An electronics box on a school's robot bench needs its four walls; sheet lids close the front and back, and a foot folded from the back lid bolts the box to the bench. The back lid carries an 84 x 60 mm circuit board, which extends from 46 mm on one side of the box's centre to 38 mm on the other, and beside it a cable grommet, 30 mm across, centred 54 mm from the centre. Both lids are held by M4 screws, which enter the walls by 8 mm and must come out whenever a teacher shows the board. The box stands in a classroom, carries 24 V only, and 100 are made a year.

The walls have the same section all the way through, and the lids need screw threads at both ends. An extrusion gives both: 6063-T6, sawn to 80 mm and anodised black. A year's need is only 8 m of section, so one press run lasts for years.

The contents set the width. Board and grommet together reach from -46 to +69 mm, and the inside is 150 mm wide, or 75 mm each way. Inside height is 75 mm for a 60 mm board. With 2.5 mm walls the outside is 155 x 80 mm, with 5 mm corner radii.

Screw ports run the full length in the four corners, at (±71.5, ±34) mm, out of the way of the board. They are tapped M4, 10 mm deep at each end, so the lids come off repeatedly without loose nuts or inserts.

CAD program (build123d, mm):

```python
"""Box shell, lying on its front: z runs from the front lid to the back lid, and y spans the height."""

from functools import cache
from build123d import *

TAP_DRILL = {3: 2.5, 4: 3.3, 5: 4.2, 6: 5, 8: 6.8}
DOWN = Rot(180, 0, 0)
HANGING = (Align.CENTER, Align.CENTER, Align.MAX)


def corners(x, y):
    return [(-x, -y), (x, -y), (x, y), (-x, y)]


BOX = (155, 80, 80)
BOX_WALL = 2.5
BOX_CORNER = 5
BOX_PORTS = corners(71.5, 34)


def plain_hole(d, depth):
    Cylinder(d / 2, depth, align=HANGING, mode=Mode.SUBTRACT)


def on(z, points, way=Rot()):
    return [Pos(x, y, z) * way for x, y in points]


@cache
def box_section():
    with BuildSketch() as section:
        RectangleRounded(*BOX[:2], BOX_CORNER)
        with BuildSketch(mode=Mode.SUBTRACT) as room:
            Rectangle(BOX[0] - 2 * BOX_WALL, BOX[1] - 2 * BOX_WALL)
            with Locations(*BOX_PORTS):
                RectangleRounded(9, 9, 2, mode=Mode.SUBTRACT)
        with Locations(*BOX_PORTS):
            Circle(TAP_DRILL[4] / 2, mode=Mode.SUBTRACT)
    return section.sketch


with BuildPart() as part:
    extrude(box_section(), BOX[2])
    with Locations(*on(BOX[2], BOX_PORTS), *on(0, BOX_PORTS, DOWN)):
        plain_hole(4, 10)

result = part.part
```
